- Holds a robot's slide-in battery above its computer, and carries the emergency stop button.
- Datum: deck top, middle plane, and hip axis (fore and aft).
- Deck threads: M4 at (±64, ±52) mm.
- Computer: 100 × 110 × 40 mm, centred on the deck, air-cooled from behind.
- Pack: 108 wide, 54 high, 146 long, 1.7 kg; underside 58 mm up, front end 69 mm ahead. Side notches, 0.8 mm deep, lie 28 mm behind the axis and 85 mm up.
- Connector at the pack's front: 44 × 20 mm, centred 76 mm up, with M3 screw tabs 15.7 mm above and below, which seat 9 mm ahead of the pack.
- Button: 16 mm thread, seat 141 mm up, 32 mm behind the axis.
- A cover drops over it through an opening 142 mm wide that ends 74.5 mm behind the axis.
- A hatch behind the pack, lined with foam strips, presses it home in service.
- Loads: 42 N from the pack in a landing; a hand striking the button.
- 50 a year.

One part has to position pack, connector and button from the same four deck screws. Printing it in PA12 makes that possible without tooling or assembly.

The pack slides in a sleeve with 3 mm side walls and 0.4 mm of play each side. The last 7.5 mm flares out by 2.5 mm, so the pack finds its way in.

Two tapered tongues cut from the side walls carry barbs that enter the pack's notches by 0.6 mm. Each barb is 24 mm from the tongue's root, so with the pack against one wall the strain is about 1.5 × 3 × 1.0 / 24² = 0.8%, low enough for frequent use.

Below the sleeve a tunnel 104 mm wide and 55 mm high leaves 15 mm of air over the computer. Windows in sides, floor and roof save material.

The button stands on a bridge with a 3 mm top and two 3 mm webs, which pass a blow down into the sleeve's walls.

CAD program (CadQuery, mm):

```python
"""Battery tray. Heights count from the hip axis, 104 mm below the deck top; y runs to the rear."""

import cadquery as cq


def both_sides(points):
    return [(side * p[0], *p[1:]) for side in (1, -1) for p in points]


def symmetric(half):
    return [*half, *[(-p[0], *p[1:]) for p in reversed(half)]]


CLEAR = {2.5: 2.9, 3: 3.4, 4: 4.5, 5: 5.5}
INSERT_D, INSERT_L = 4, 6
DECK_Z = 98
DECK_T = 6
DECK_TOP = DECK_Z + DECK_T
SHELL = 2.5
HOOD_TOP = 248
BATTERY, BATTERY_Y, BATTERY_Z = (108, 146, 54), -69, 162
CONTACT, CONTACT_Z, CONTACT_EAR, CONTACT_SCREWS = (44, 20, 15), 180, 9, [(0, -15.7), (0, 15.7)]
TRAY_BACK, TRAY_FLARE, TRAY_PLAY = 74, 2.5, 0.4
DETENT_Y, DETENT_Z, DETENT_W, DETENT_ROOT, DETENT_BARB = 28, 189, 12, 52, 0.6  # two sprung fingers hold the pack while the hatch is off
TRAY_SCREWS, TRAY_FOOT = both_sides([(64, -52), (64, 52)]), 4
BUTTON_Y = 32
BUTTON_Z = HOOD_TOP - SHELL - 0.5
BUTTON_BRIDGE, BUTTON_BRIDGE_T = (44, 40), 3


def block(x, y0, y1, z0, z1, edges="", r=0):
    """A block from -x to x, with the selected edges rounded."""
    body = cq.Workplane().box(2 * x, y1 - y0, z1 - z0, centered=(True, False, False)).translate((0, y0, z0))
    return body.edges(edges).fillet(r) if r else body


half, top, back = BATTERY[0] / 2 + TRAY_PLAY, BATTERY_Z + BATTERY[2] + 0.5, TRAY_BACK
throat, tip = back - 3 * TRAY_FLARE, BATTERY[0] / 2 - DETENT_BARB


def mouth(out):
    return cq.Sketch().rect(2 * (half + out), top - BATTERY_Z + 2 * out).vertices().fillet(2 + out)


tray = (
    block(half + 3, -58, 58, DECK_TOP, top + SHELL)
    .union(block(half + 4.5, 58, back, BATTERY_Z - 4.5, top + 4.5, "|Y", 4))
    .union(block(half + 3, BATTERY_Y - 3, -58, BATTERY_Z - 3, top - 12))
    .union(block(69.5, -58, 58, DECK_TOP, DECK_TOP + TRAY_FOOT, "|Z", 3))
    .cut(block(half, BATTERY_Y, back, BATTERY_Z, top, "|Y", 2))
    .cut(block(half - 2.4, -80, 58, DECK_TOP, BATTERY_Z - 3, "|Y and >Z", 8))
)

flare = (
    cq.Workplane("XZ", origin=(0, throat, (BATTERY_Z + top) / 2))
    .placeSketch(mouth(0), mouth(TRAY_FLARE).moved(cq.Location(cq.Vector(0, 0, throat - back))))
    .loft(ruled=True)
)
tray = tray.cut(flare).cut(block(70, -42, 42, DECK_TOP + 8, BATTERY_Z - 14, "|X", 8))

window = symmetric([(15, -42), (15, DETENT_ROOT), (12.5, DETENT_ROOT), (DETENT_W / 2, DETENT_Y - 2)])
tray = tray.cut(
    cq.Workplane("YZ")
    .polyline([(y, DETENT_Z + z) for z, y in window])
    .close()
    .extrude(70, both=True)
    .edges("|X and <Y")
    .fillet(8)
    .edges("|X and >Y")
    .fillet(1)
)

barb = [(half, DETENT_Y + 2), (tip, DETENT_Y + 0.5), (tip, DETENT_Y - 0.5), (half, DETENT_Y - 2)]
for side in (1, -1):
    tray = tray.union(
        cq.Workplane("XY", origin=(0, 0, DETENT_Z - DETENT_W / 2))
        .polyline([(side * x, y) for x, y in barb])
        .close()
        .extrude(DETENT_W)
    )
tray = tray.cut(block(38, -42, 52, BATTERY_Z - 5, top + 5, "|Z", 8))

front, rear = (BUTTON_Y + side * BUTTON_BRIDGE[1] / 2 for side in (-1, 1))
bridge = (
    cq.Workplane("XZ", origin=(0, rear, 0))
    .polyline(symmetric([(half + 3, top + SHELL), (half + 3, top + 2 * SHELL), (BUTTON_BRIDGE[0] / 2, BUTTON_Z)]))
    .close()
    .extrude(rear - front)
)
tray = (
    tray.union(bridge)
    .cut(block(70, front + BUTTON_BRIDGE_T, rear - BUTTON_BRIDGE_T, top + SHELL, BUTTON_Z - BUTTON_BRIDGE_T))
    .cut(cq.Workplane("XY", origin=(0, BUTTON_Y, top)).circle(16.4 / 2).extrude(BUTTON_Z - top))
)

contact_x, contact_z = CONTACT[0] / 2 + 0.3, CONTACT[1] / 2 + 0.3
contact_face = cq.Workplane("XZ", origin=(0, BATTERY_Y, CONTACT_Z))
tray = (
    tray.cut(block(contact_x, BATTERY_Y - CONTACT[2], BATTERY_Y + 5, CONTACT_Z - contact_z, CONTACT_Z + contact_z, "|Y", 3.3))
    .union(contact_face.workplane(offset=1).pushPoints(CONTACT_SCREWS).circle(5).extrude(CONTACT_EAR - 1))
    .cut(contact_face.workplane(offset=CONTACT_EAR).pushPoints(CONTACT_SCREWS).circle(INSERT_D / 2).extrude(-INSERT_L - 1))
    .cut(cq.Workplane("XY", origin=(0, 0, DECK_TOP)).pushPoints(TRAY_SCREWS).circle(CLEAR[4] / 2).extrude(TRAY_FOOT))
)

result = tray
```
